A belt and two pulleys run in an open trough on the left side of a robot's forearm. They need a lid that keeps out spatter, dust and water and can be taken off for service.

The forearm's milled rim is flat and 11 mm wide. Its outer edge, as x (forward), z (up) and corner radius, from a point on the roll axis 680 mm behind the pitch axis: (279, 7, R6), (440, 9, R350), (637, −41, R20), an arc of R56 about (680, 0), (648, 52, R20), (432, 104, R400), (300, 103, R20), (279, 83, R20).

Six M4 threads lie 4 mm inside that edge, next to (310, 103), (527, 82), (720, 40), (680, −56), (520, −10) and (292, 7).

Turning parts stand up to 12.3 mm proud of the rim, within 31 mm of (378, 55) and (680, 0); the belt between them stands about 6 mm proud. The arm swings fast, so keep the lid light. 300 a year.

With six screws, some more than 200 mm apart, a flat gasket would be squeezed at the screws and loose between them. So the cover closes metal to metal, and a soft 2.5 mm cord in a groove does the sealing. The groove is 3.2 wide and 1.9 deep, which squeezes the cord by 0.6 mm. It lies inside the screws and still on the 11 mm rim.

That asks for a stiff, flat rim and a domed middle. Sand-cast A356 gives both without a press tool, and it is light. Rim, groove and holes are then machined.

The screw flange is 5 mm thick. Inside it the cover rises to 20 mm with sloping walls, which leave the mould easily. The roof is 4.5 thick, so there are 15.5 mm inside, and the turning parts have 3.2 to spare.

CAD program (FreeCAD, mm):

```python
"""Left cover."""

import math
import FreeCAD as App
import Part
from FreeCAD import Vector

FORE_LENGTH = 680  # from the origin forward to the pitch axis, along the roll axis
STOCK = 3  # the core runs out past the rim by this and 10 more
CORD_GROOVE = (3.2, 1.9)
CLEARANCE = {3: 3.4, 4: 4.5, 5: 5.5, 6: 6.6, 8: 9, 10: 11, 14: 15.5}


def polar(r, angle, centre=(0, 0)):
    return centre[0] + r * math.cos(math.radians(angle)), centre[1] + r * math.sin(math.radians(angle))


def round_end(centre, r, before, after):
    """Corners that carry an outline anticlockwise round a circle, tangent to the corners before and after it."""
    def touch(p, side):
        du, dv = p[0] - centre[0], p[1] - centre[1]
        return math.degrees(math.atan2(dv, du) + side * math.acos(r / math.hypot(du, dv)))
    first = touch(before, 1)
    step = (touch(after, -1) - first) % 360 / 3
    return [(*polar(r / math.cos(math.radians(step / 2)), first + (k + 0.5) * step, centre), r) for k in range(3)]


def bends(corners):
    """Each corner with its radius, the headings into and out of it, and the angle that it turns to the left."""
    points = [Vector(c[0], c[1], 0) for c in corners]
    for k, p in enumerate(points):
        a = (p - points[k - 1]).normalize()
        b = (points[(k + 1) % len(points)] - p).normalize()
        yield p, corners[k][2], a, b, math.atan2(a.cross(b).z, a.dot(b))


def inset(corners, t, least=1):
    """The outline moved inward by t; no round corner ends up tighter than least."""
    out = []
    for p, r, a, b, turn in bends(corners):
        q = p + Vector(-(a + b).y, (a + b).x, 0) * (t / (1 + a.dot(b)))
        out.append((q.x, q.y, max(r - t * math.copysign(1, turn), least)))
    return out


def strokes(corners):
    """The outline as lines (start, end) and arcs (start, middle, end)."""
    arcs = []
    for p, r, a, b, turn in bends(corners):
        reach = r * math.tan(abs(turn) / 2)
        middle = p + (b - a).normalize() * (r / math.cos(turn / 2) - r)
        arcs.append([p - a * reach, middle, p + b * reach])
    out = []
    for this, following in zip(arcs, arcs[1:] + arcs[:1]):
        touching = (following[0] - this[2]).Length < 1e-4
        if touching:
            this[2] = following[0]
        out.append(tuple(this))
        if not touching:
            out.append((this[2], following[0]))
    return out


def sketch(level, corners):
    """The outline as a wire across the Y axis at that level."""
    edges = []
    for s in strokes(corners):
        points = [Vector(p.x, level, p.y) for p in s]
        curve = Part.LineSegment(*points) if len(points) == 2 else Part.Arc(*points)
        edges.append(curve.toShape())
    return Part.Wire(edges)


def on_rim(corners, t, places):
    """The points that lie t inside the outline, nearest to these places."""
    line = sketch(0, inset(corners, t))
    nearest = [line.distToShape(Part.Vertex(Vector(x, 0, z)))[1][0][0] for x, z in places]
    return [(round(q.x, 1), round(q.z, 1)) for q in nearest]


def loft(a, outline_a, b, outline_b):
    return Part.makeLoft([sketch(a, outline_a), sketch(b, outline_b)], True, True)


def prism(corners, a, b, draft):
    """An outline extruded from level a to level b; with draft it narrows on the way."""
    return loft(a, corners, b, inset(corners, abs(b - a) * math.tan(math.radians(draft))))


def groove(middle, size=CORD_GROOVE):
    """A seal's groove along that middle line, sunk from y = 0."""
    width, depth = size
    outer, inner = (Part.Face(sketch(0, inset(middle, side * width / 2))).extrude(Vector(0, depth, 0)) for side in (-1, 1))
    return outer.cut(inner)


J5_AXIS = (FORE_LENGTH, 0)
FORE_UNDER, FORE_OVER = (637, -41, 20), (648, 52, 20)
FORE_OUTLINE = [(279, 7, 6), (440, 9, 350), FORE_UNDER, *round_end(J5_AXIS, 56, FORE_UNDER, FORE_OVER), FORE_OVER, (432, 104, 400), (300, 103, 20), (279, 83, 20)]
COVER_RIM, COVER_FLANGE, COVER_WALL, COVER_STOCK = 5, 9, 4.5, 1.5  # the rim's thickness and width, the roof's thickness, and what is left on the rim for machining
COVER_HEIGHT = 20  # leaves 3 over the screws of its pulleys
COVER_POINTS = on_rim(FORE_OUTLINE, 4, [(310, 103), (527, 82), (720, 40), (680, -56), (520, -10), (292, 7)])


def cover_skin():
    """A forearm cover with the stock on its rim, which lies at y = 0."""
    top = COVER_HEIGHT
    rim = prism(inset(FORE_OUTLINE, -0.2), -COVER_STOCK, COVER_RIM, 2)
    wall = loft(COVER_RIM - 1, inset(FORE_OUTLINE, COVER_FLANGE - 0.3), top - 2, inset(FORE_OUTLINE, COVER_FLANGE + 2))
    roof = loft(top - 2, inset(FORE_OUTLINE, COVER_FLANGE + 2), top, inset(FORE_OUTLINE, COVER_FLANGE + 4.5))
    return rim.fuse(wall).fuse(roof).removeSplitter()


def cover_core():
    return loft(-(STOCK + 10), inset(FORE_OUTLINE, COVER_FLANGE + 0.2), COVER_HEIGHT - COVER_WALL, inset(FORE_OUTLINE, COVER_FLANGE + 6.5))


def cover_holes():
    return [Part.makeCylinder(CLEARANCE[4] / 2, COVER_RIM + 0.5, Vector(x, 0, z), Vector(0, 1, 0)) for x, z in COVER_POINTS]


cover = cover_skin().cut(cover_core())
cover = cover.cut(Part.makeBox(500, 10, 210, Vector(260, -10, -80)))
cover = cover.cut(groove(inset(FORE_OUTLINE, 8.5, least=6)))
for hole in cover_holes():
    cover = cover.cut(hole)

result = cover.removeSplitter()
Part.show(result)
```
